A lifting screw stands in two angular-contact bearings, 12 x 28 x 8, in a flanged housing. This part holds them down and is also the lower hard stop of the lift.

Heights are from the upper bearing's top face. The housing's flange, 62 mm across, ends 0.2 below that face. Four M5 screws on a 50 mm circle go through cap and flange into the frame beneath. Only the bearings' outer rings may be clamped; the ring's face runs from about 23 to 28 mm across, and the inner rings turn. The screw, 16 mm in diameter, rises through the middle.

A ball nut comes down round the screw. Its flat face must stop at height 11. Six M5 cap-screw heads, 8.5 across and 5 high, hang under it on a 38 mm circle and must touch nothing. The drive can press the nut down with 2,000 N; the load on the lift adds 600 N and the lift's own weight about 70 N. Yearly need: 300.

The part is round and takes a steady push on its end, so I turn it from free-cutting steel and blacken it.

The flange is 62 mm across and 5 thick. Its underside is relieved 1 mm deep out to 24 mm, so it presses on the outer rings only. Since the housing ends 0.2 mm lower, the screws clamp the bearings and not the housing.

A boss rises 6 mm above the flange, to height 11. At the stop the nut's hanging screw heads end 1 mm above the flange. The boss is 28 mm across, which keeps it 0.75 mm inside those heads. The cap's own four screws are countersunk, because the heads pass over them.

The bore of 18 mm clears the screw by 1 mm all round. That leaves a landing ring from 18 to 27 mm inside the boss's chamfer, or 318 mm²: drive, load and lift together put 2,670 N on it, which is 8.4 MPa.

The part in CadQuery (millimetres):

```python
"""Bearing cap."""

import math
import cadquery as cq

HOUSING_FLANGE = 62
HOUSING_CIRCLE = 50
BEARING_CAP_T = 5
BEARING_CAP_BOSS = 6
NUT_D = 28
CLEAR = {3: 3.4, 4: 4.5, 5: 5.5, 6: 6.6, 8: 9}
SUNK = {4: 8.96, 5: 11.2, 6: 13.44, 8: 17.92}  # ISO 10642


def ring(d, angles):
    return [(d / 2 * math.cos(math.radians(a)), d / 2 * math.sin(math.radians(a))) for a in angles]


DIAGONAL = (45, 135, 225, 315)
HOUSING_HOLES = ring(HOUSING_CIRCLE, DIAGONAL)


def turned(*profile):
    """Revolves a profile of (diameter, z) about z."""
    return (
        cq.Workplane("XZ")
        .polyline([(d / 2, z) for d, z in profile])
        .close()
        .revolve(360, (0, 0), (0, 1))
    )


def make_bearing_cap():
    """Its boss is the lift's lower stop."""
    top = BEARING_CAP_T + BEARING_CAP_BOSS
    cap = turned(
        (24, 0),
        (HOUSING_FLANGE, 0),
        (HOUSING_FLANGE, BEARING_CAP_T),
        (NUT_D, BEARING_CAP_T),
        (NUT_D, top - 0.5),
        (NUT_D - 1, top),
        (18, top),
        (18, 1),
        (24, 1),
    )
    return (
        cap.copyWorkplane(cq.Workplane("XY", origin=(0, 0, BEARING_CAP_T)))
        .pushPoints(HOUSING_HOLES)
        .cskHole(CLEAR[5], SUNK[5], 90)
    )


result = make_bearing_cap()
```
